Design the rigid first stretch of a flexible surgical instrument, which pushes and turns the rest. It starts in a cassette's nose, in a 2.2 mm bore 12 mm deep, and slides in a fixed guide with a 3.8 mm bore. The cassette travels, so the nose's front face is 22 to 92 mm from the guide's mouth; the tube must never leave the guide. From its mouth the guide runs straight for 76 mm. A ferrule joins the tube's far end to the rest, a flexible shaft 3.5 mm thick that runs in the same guide. Four 0.3 mm wire ropes and two 0.5 mm sheaths or leads pass inside. Two of the ropes can pull with 80 N each at once, and the tube bears the reaction. The feed pushes with 150 N at its peak, and the roll drive can give 1.5 N m if the tip jams. It is used sterile; 80 a year.

The travel nearly fixes the length. At 92 mm the tube must still be in the guide, and at 22 mm it must end within the straight 76 mm. It therefore stands out 97 mm and enters by 5 to 75 mm. With 12 mm glued into the nose, it is 109 mm long.

Hard-drawn needle tube of 304, 2 mm outside and 1.4 mm inside, fits the nose and holds the ropes and sheaths. Both ends are brushed, so no burr cuts a rope.

The tube itself lies loose in the guide; the 3.5 mm shaft guides its end, 97 mm from the nose. Fixed at one end and guided at the other, it buckles at about 2.05 x π² x 193,000 x 0.6 / 97² = 249 N, against 150 N from the feed. The ropes' 160 N does not add to this, as they lie inside and bow with the tube.

Torque is its weak side. 1.5 N m would mean about 1,260 MPa of shear, so it does not survive a jam at full torque. The drive must be limited to about 0.2 N m at the tube, which gives 170 MPa. Feed and ropes together press with 310 N on 1.6 mm², or 194 MPa, and with the shear that makes √(194² + 3 x 170²), about 350 MPa. Annealed 304 yields at about 205 MPa, so the tube must be ordered hard-drawn, with a yield point of at least 500 MPa.

The part in build123d (millimetres):

```python
"""Shaft tube. The rigid first stretch of the instrument's shaft; it bridges the gap to the guide, and buckles at 250 N.
Its z axis points from the nose to the guide; the nose's front face lies at z = 94."""

import math
from build123d import *

ADD = Mode.ADD
HOME = Location()


def outline(corners, plane=Plane.XY):
    """A closed sketch through corners (a, b) or (a, b, radius)."""
    spots = [Vector(*c[:2]) for c in corners]
    bends = []
    for k, spot in enumerate(spots):
        radius = corners[k][2] if len(corners[k]) > 2 else 0
        back, on = (spots[k - 1] - spot).normalized(), (spots[(k + 1) % len(spots)] - spot).normalized()
        half = math.radians(back.get_angle(on)) / 2
        run = radius / math.tan(half)
        crown = spot + (back + on).normalized() * (radius / math.sin(half) - radius) if radius else None
        bends.append((spot + back * run, crown, spot + on * run))
    return plane * closed(bends)


def closed(bends):
    """The face within arcs (start, crown, end) that straight lines join; a sharp corner has no crown."""
    edges = []
    for (start, crown, end), following in zip(bends, bends[1:] + bends[:1]):
        if crown is not None:
            edges.append(Edge.make_three_point_arc(start, crown, end))
        if (following[0] - end).length > 1e-6:
            edges.append(Edge.make_line(end, following[0]))
    return Face(Wire(edges))


def oblong(a0, a1, b0, b1, radius=0):
    return [(a0, b0, radius), (a1, b0, radius), (a1, b1, radius), (a0, b1, radius)]


def turned(profile, at=HOME, mode=ADD):
    """Revolves a profile of (radius, z) about the z axis."""
    revolve(at * outline(profile, Plane.XZ), Axis.Z.located(at), mode=mode)


cassette_x = (-125, -160, -180)
drum_x = (-86, 20)
shaft_d = 2
cassette_z = [drum_x[0] - x for x in cassette_x]
shaft_tube_x = cassette_x[2] - 97  # its end stays in the guide at any feed
bore = shaft_d - 0.6
d = shaft_d
z0 = cassette_z[1] + 8
z1 = drum_x[0] - shaft_tube_x

with BuildPart() as piece:
    turned(oblong(bore / 2, d / 2, z0, z1))

result = piece.part
```
